We need 6,000 servo motor housings a year. The housing joins stator, end parts and connectors. Datum: shaft axis, z rearward from the mounting face, y up.

- Flange: meets it at z 6.5; register 97.99, to z 12.5; M4 screws at (±47.3, ±26.3); 3 mm pin at (19.5, 49).
- Stator: 98.1 diameter, z 23 to 43, inserted from the front into the heated housing and bonded. An M3 dog screw from below at z 32.5 sets its angle.
- Bearing shield: register 95.99; four 12.5 mm ears at radius 50, on the diagonals, seated at z 61; M4 at radius 52.
- Cover: at z 70.6; M3 at (±49.3, ±18.5) and (±30, ±47.8), outside its gasket.
- Two connectors: seat y 52, centres x ±15, z 59; M3 at ±10 and ±8.5 from each; 14 mm wire hole.
- Mounting screws: M8, 13 mm heads, on a 130 circle at the diagonals, fitted from behind.

Stay inside 115 mm square. Peak torque 4.8 N m; IP65.

Four sides carry interfaces and the M8 heads need hollows, so at this volume I die-cast A380 and machine only the seats.

The body is 106.5 mm across flats with corners on a 121 circle. Four 13 mm radius scallops clear the screw heads. They open forward and end in a ball at z 49, so the die needs no slides. The wall between scallop and bore is about 2.4 mm near the front.

The 98 H7 bore takes both flange and stator. It steps to 96 at z 43, which gives the stator a 1 mm shoulder. From z 28 to 37 the bore is relieved to leave 0.05 mm for epoxy, with gripping lands on both sides.

Cores from both ends hollow the thick lobes beside the scallops and leave at least 1.5 mm to the bore behind its entry chamfer. Bays round the ear pockets do the same at the rear.

The top is milled to y 52 from z 47.3 rearward for the connectors. Their screw holes break through the wall, so those screws need seals. The cover's threads are blind.

CAD program (CadQuery, mm):

```python
"""Housing."""

import math
import cadquery as cq

STOCK = 0.4  # on machined faces
CORE_DRAFT = 2  # short inner walls
BORE_DRAFT = 1.2  # long cores
CHAMFER, EDGE = 0.5, 0.3
FLANGE_T = 6.5
BOLT_CIRCLE = 130
LOBE_A, LOBE_B = 47.3, 26.3  # middle of the lobes between flats and scallops
DOWEL_AT = (19.5, 49)  # clocks the flange
DOWEL_D = 3
DOWEL_DEPTH = 6
BODY, BODY_CORNER_D, BODY_DRAFT, BODY_END = 106.5, 121, 0.6, 70.6
SCALLOP_R, SCALLOP_Z, SCALLOP_BLEND = 13, 36, 1  # ball end, its centre, and the blend of its rim
PAD_Y, PAD_Z = 52, 47.3  # milled seat of the connectors
STATOR_BORE, REAR_BORE = 98, 96
RELIEF_W, RELIEF_H = 2, 0.3  # at the stator's shoulder
BOND_Z, BOND_L, BOND_GAP = 28, 9, 0.05  # band in the stator's seat that holds the epoxy
POCKET_D, POCKET_R, SEAT_Z = 13, 50, 61  # for the shield's ears
SHIELD_SCREW_R = 52
WIRE_HOLE = 14  # passes the plugs and the earth lug
LOBE_CORE_D, LOBE_FRONT_Z, LOBE_REAR_Z = 7, 44, 25  # cored lobes, and where the cores from each end stop
BAY_FROM, BAY_TO, BAY_END_R, BAY_SHALLOW, BAY_Z = 29.5, 66, 3, 3.8, 47.5  # a bay round each pocket cores out the lobes on both sides of it
BAY_CORE_D, BOSS_W = 4.8, 8.5  # core in a bay's floor, and the shield's boss beside it
LEAD_HOLE_D, LEAD_HOLE_L = 3, 11  # cored leads of the M4 threads
M4_DEPTH, M3_DEPTH, FOOT_DEPTH = 9.5, 8, 9  # tapped
LENGTH = 74
COVER_SCREW_AT = (49.3, 18.5), (30, 47.8)  # two to each corner, in blind holes outside the gasket
SHEETS = 40
SHEET_T = 0.5
STACK_Z = 23
STACK_L = SHEETS * SHEET_T
STACK_END = STACK_Z + STACK_L
STATOR_D = STATOR_BORE + 0.1
LOCK_Z = BOND_Z + BOND_L / 2
CONNECTOR_X = 15
CONNECTOR_Z = 59
FOOT_PITCH = (20, 17)
METRIC = {3: (0.5, 2.5, 3.4, 5.5, 2.5), 4: (0.7, 3.3, 4.5, 7, 3)}
DRILL_POINT = 140


def tan(degrees):
    return math.tan(math.radians(degrees))


def polar(r, degrees):
    return r * math.cos(math.radians(degrees)), r * math.sin(math.radians(degrees))


def ring_of(r, count, first=0):
    return [polar(r, first + 360 * k / count) for k in range(count)]


def corners(x, y):
    return [(x, y), (-x, y), (-x, -y), (x, -y)]


LOBES = corners(LOBE_A, LOBE_B)
COVER_SCREWS = [place for at_corner in COVER_SCREW_AT for place in corners(*at_corner)]
CAST_BORE_R, BAY_R = REAR_BORE / 2 - STOCK, POCKET_R + POCKET_D / 2 - STOCK - BAY_END_R
POCKETS = ring_of(POCKET_R, 4, 45)
SHIELD_SCREWS = ring_of(SHIELD_SCREW_R, 4, 45)
FOOT_HOLES = corners(FOOT_PITCH[0] / 2, FOOT_PITCH[1] / 2)
FOOT_SCREWS = [(side * CONNECTOR_X + x, CONNECTOR_Z + z) for side in (-1, 1) for x, z in FOOT_HOLES]


def half_section(*points):
    """A profile to revolve, from (r, z) or (r, z, corner radius)."""
    outline = [p[:2] for p in points]
    section = cq.Sketch().polygon(outline + outline[:1])
    for r, z, radius in [p for p in points if len(p) == 3]:
        section = section.vertices(cq.selectors.NearestToPointSelector((r, z, 0))).fillet(radius).reset()
    return section


def turned(*points):
    """The half section revolved about the Z axis."""
    return cq.Workplane("XZ").placeSketch(half_section(*points)).revolve(360, (0, 0), (0, 1))


def cut_square(flats, corner_d, z, draft, rise):
    """A square prism with its corners on a circle, which narrows from the plane z over rise."""
    prism = cq.Workplane("XY", origin=(0, 0, z)).rect(flats, flats).extrude(rise, taper=draft)
    return prism.intersect(
        turned((0, z), (corner_d / 2, z), (corner_d / 2 - abs(rise) * tan(draft), z + rise), (0, z + rise)))


def drilled_depth(d, depth):
    """Depth of the tap drill's tip under a thread of that depth."""
    pitch, drill = METRIC[d][:2]
    return depth + 2.5 * pitch + drill / 2 / tan(DRILL_POINT / 2)


def tapped_hole(d, depth):
    """A blind thread from z = 0 downward."""
    pitch, drill = METRIC[d][:2]
    return turned((0, 0), (d / 2, 0), (d / 2, -depth), (drill / 2, -depth), (drill / 2, -depth - 2.5 * pitch), (0, -drilled_depth(d, depth)))


def cored_hole(d, depth, draft):
    return turned((0, 0), (d / 2, 0), (d / 2 - depth * tan(draft), -depth, 0.8), (0, -depth))


def dowel_hole():
    r, depth = DOWEL_D / 2, DOWEL_DEPTH + 0.5
    return turned((0, 0), (r, 0), (r, -depth), (0, -depth - r / tan(DRILL_POINT / 2)))


def from_rear(x, y, z):
    return cq.Location((x, y, z))


def from_front(x, y, z):
    return cq.Location((x, y, z), (180, 0, 0))


def placed(tool, places):
    """Copies of a tool at the given locations."""
    return cq.Workplane(obj=cq.Compound.makeCompound([tool.val().moved(place) for place in places]))


def bays(parting, boss):
    """The four bays in the housing's rear face, as cast: deep on one side of the pocket, shallow on the other."""
    end, reach, inside = BAY_END_R, BAY_SHALLOW, CAST_BORE_R - 2 * BAY_END_R
    deep, shallow = BAY_R + end, CAST_BORE_R + reach

    def first(r, turn=-90):
        (x, y), (dx, dy) = polar(r, BAY_FROM), polar(end, BAY_FROM + turn)
        return x + dx, y + dy

    def last(r, turn=90):
        (x, y), (dx, dy) = polar(r, BAY_TO), polar(reach, BAY_TO + turn)
        return x + dx, y + dy

    outline = (
        cq.Workplane("XY", origin=(0, 0, parting))
        .moveTo(*first(BAY_R))
        .threePointArc(first(BAY_R, -45), polar(deep, BAY_FROM))
        .threePointArc(polar(deep, (BAY_FROM + 45) / 2), polar(deep, 45))
        .lineTo(*polar(shallow, 45))
        .threePointArc(polar(shallow, (45 + BAY_TO) / 2), polar(shallow, BAY_TO))
        .threePointArc(last(CAST_BORE_R, 45), last(CAST_BORE_R))
        .lineTo(*last(inside))
        .lineTo(*first(inside))
        .close()
        .val()
    )
    depth = parting - BAY_Z
    floor = outline.offset2D(-depth * tan(BORE_DRAFT), "intersection")[0].moved(cq.Location((0, 0, -depth)))
    bay = cq.Workplane(obj=cq.Solid.makeLoft([outline, floor]))

    # the shield's bosses
    height = SEAT_Z + 1 - BAY_Z
    top, foot = BOSS_W / 2, BOSS_W / 2 + height * tan(CORE_DRAFT)
    bay = bay.cut(
        cq.Workplane("YZ")
        .polyline([(-foot, boss - height), (foot, boss - height), (top, boss), (-top, boss)])
        .close()
        .extrude(BODY)
        .rotate((0, 0, 0), (0, 0, 1), 45)
    )
    bay = (
        bay.edges()
        .filter(lambda e: e.BoundingBox().zlen > BOSS_W and e.BoundingBox().zmax < boss + 1)
        .fillet(1.5)
    )
    pair = bay.union(bay.mirror("YZ"))
    return pair.union(pair.mirror("XZ"))


def housing_casting():
    front, parting, step, boss = FLANGE_T - STOCK, BODY_END + STOCK, STACK_END - STOCK, SEAT_Z + STOCK
    big, small = STATOR_BORE / 2 - STOCK, CAST_BORE_R
    housing = cut_square(BODY, BODY_CORNER_D, parting, BODY_DRAFT, front - parting)
    housing = housing.cut(turned(
        (0, front), (big, front), (big - (step - front) * tan(BORE_DRAFT), step, 0.5), (small - (parting - step) * tan(BORE_DRAFT), step),
        (small, parting), (0, parting)))

    # room for the mounting screws and their key
    tangent, middle = polar(SCALLOP_R, BORE_DRAFT), polar(SCALLOP_R, (BORE_DRAFT + 90) / 2)
    scallop = (
        cq.Workplane("XZ")
        .moveTo(0, 0)
        .lineTo(tangent[0] + (SCALLOP_Z + tangent[1]) * tan(BORE_DRAFT), 0)
        .lineTo(tangent[0], SCALLOP_Z + tangent[1])
        .threePointArc((middle[0], SCALLOP_Z + middle[1]), (0, SCALLOP_Z + SCALLOP_R))
        .close()
        .revolve(360, (0, 0), (0, 1))
    )
    housing = housing.cut(placed(
        scallop, [cq.Location((*polar(BOLT_CIRCLE / 2, a), 0), (0, 0, a)) for a in (45, 135, 225, 315)]))
    housing = (
        housing.edges()
        .filter(lambda e: e.BoundingBox().zlen > 0.1 and min(abs(e.Center().x), abs(e.Center().y)) > 30)
        .fillet(SCALLOP_BLEND)
    )

    housing = housing.cut(bays(parting, boss))
    housing = housing.cut(placed(
        cored_hole(POCKET_D - 3 * STOCK, parting - boss, BORE_DRAFT),
        [from_rear(x, y, parting) for x, y in POCKETS]))
    housing = housing.cut(placed(
        cored_hole(BAY_CORE_D, BAY_Z + 1 - LOBE_REAR_Z, BORE_DRAFT),
        [from_rear(x, y, BAY_Z + 1) for x, y in corners(*polar(BAY_R, BAY_FROM))]))
    housing = housing.cut(placed(
        cored_hole(LOBE_CORE_D, LOBE_FRONT_Z - front, BORE_DRAFT),
        [from_front(x, y, front) for x, y in corners(LOBE_B, LOBE_A)]))
    return housing.cut(placed(
        cored_hole(LEAD_HOLE_D, LEAD_HOLE_L, CORE_DRAFT),
        [from_front(x, y, front) for x, y in LOBES] + [from_rear(x, y, boss) for x, y in SHIELD_SCREWS]))


def bond_band():
    land, floor = STATOR_BORE / 2, STATOR_D / 2 + BOND_GAP
    return [(land, BOND_Z - CHAMFER), (floor, BOND_Z), (floor, BOND_Z + BOND_L), (land, BOND_Z + BOND_L + CHAMFER)]


big, small, far = STATOR_BORE / 2, REAR_BORE / 2, BODY_CORNER_D
housing = housing_casting()
housing = housing.cut(turned(  # both ends, the stator's seat and the shield's
    (0, 0), (far, 0), (far, FLANGE_T), (big + CHAMFER, FLANGE_T), (big, FLANGE_T + 3 * CHAMFER), *bond_band(), (big, STACK_END - RELIEF_W),
    (big + RELIEF_H, STACK_END - RELIEF_W), (big + RELIEF_H, STACK_END), (small, STACK_END), (small, BODY_END - 2 * EDGE), (small + EDGE, BODY_END),
    (far, BODY_END), (far, LENGTH), (0, LENGTH)))
housing = housing.cut(
    cq.Workplane("XY", origin=(0, 0, SEAT_Z)).pushPoints(POCKETS).circle(POCKET_D / 2).extrude(LENGTH - SEAT_Z))
housing = housing.cut(
    cq.Workplane("XY").box(BODY, BODY, LENGTH, centered=(True, False, False)).translate((0, PAD_Y, PAD_Z)))

pad = cq.Workplane("XZ", origin=(0, PAD_Y, 0))
housing = housing.cut(
    pad.pushPoints([(side * CONNECTOR_X, CONNECTOR_Z) for side in (-1, 1)]).circle(WIRE_HOLE / 2).extrude(WIRE_HOLE))
# through the wall, so each lies within the foot's gasket and takes a self-sealing screw
housing = housing.cut(
    cq.Workplane("XZ", origin=(0, PAD_Y, 0)).pushPoints(FOOT_SCREWS).circle(3 / 2).extrude(FOOT_DEPTH))

housing = housing.cut(placed(
    tapped_hole(4, M4_DEPTH),
    [from_front(x, y, FLANGE_T) for x, y in LOBES] + [from_rear(x, y, SEAT_Z) for x, y in SHIELD_SCREWS]))
housing = housing.cut(placed(tapped_hole(3, M3_DEPTH), [from_rear(x, y, BODY_END) for x, y in COVER_SCREWS]))
housing = housing.cut(placed(dowel_hole(), [from_front(*DOWEL_AT, FLANGE_T)]))
# thread of the stator's lock screw
housing = housing.cut(cq.Workplane("XZ", origin=(0, -BODY / 2, LOCK_Z)).circle(3 / 2).extrude(-M3_DEPTH))

result = housing
```
